A removable stool seat needs a socket that drops over the post and is locked by hand. The datum is the post's top end, which rests against the underside of a 3 mm steel plate. The socket is fixed to the same face, where the plate is flat over a 35 mm circle.

The post is 22 mm across, 22.03 mm plated. In one wall, 24 mm below the datum, it has a 6.6 mm hole. An M6 wing screw, 40 mm long, has to pass through that hole and press on the far wall, and the socket holds its thread. At the lowest setting another tube comes up to 58 mm below the datum.

A leaning sitter puts 45 N m through the joint. The seat must slide on by hand, yet rock as little as possible. Children tighten the screw often. We build 20,000 a year.

The bore is 22.2 mm, which leaves 0.17 mm on the plated post, so the seat slides on by hand and rocks little.

Two places want different walls. At the plate the socket is a 28 mm neck, which leaves 3.5 mm of flat all round for the weld. The lean stresses it to 45,000 / 1,303 = 35 MPa. Around the screw a wall that thin would hold few threads, so there is a band 35 mm across and 14 mm high, centred 24 mm down. It gives the M6 thread 6.4 mm of length, and keeps it away from the weld's heat.

The socket ends with the band, at 31 mm, well above the tube that rises from below. A 1 mm chamfer at the mouth helps it find the post. S235 welds easily. The piece is turned from thick tube, then drilled and tapped through one wall in a jig.

CAD program (FreeCAD, mm):

```python
"""Socket. Hangs from z = 0; the M6 thread points along x."""

import FreeCAD as App
import Part
from FreeCAD import Vector

LOCK_DROP = 24  # top of the post to the wing screw, which passes one wall and presses the other against the socket
SOCKET_NECK, SOCKET_BORE, SOCKET_LEAD = 28, 22.2, 1
SOCKET_D, SOCKET_BAND = 35, 14  # a thick band at the mouth carries the thread
SOCKET_L = LOCK_DROP + SOCKET_BAND / 2
SCREW_D = 6

mouth = Vector(0, 0, -SOCKET_L)
band = Part.makeCylinder(SOCKET_D / 2, SOCKET_BAND, mouth)
screw = Part.makeCylinder(SCREW_D / 2, SOCKET_D, Vector(0, 0, -LOCK_DROP), Vector(1, 0, 0))

neck = Part.makeCylinder(SOCKET_NECK / 2, SOCKET_L, mouth)
bore = Part.makeCylinder(SOCKET_BORE / 2, SOCKET_L, mouth)
socket = neck.fuse(band).cut(bore).removeSplitter()
mouth_edges = [e for e in socket.Edges if e.BoundBox.ZMax < -SOCKET_L + 0.01]
socket = socket.makeChamfer(SOCKET_LEAD, mouth_edges).cut(screw)

result = socket
Part.show(result)
```
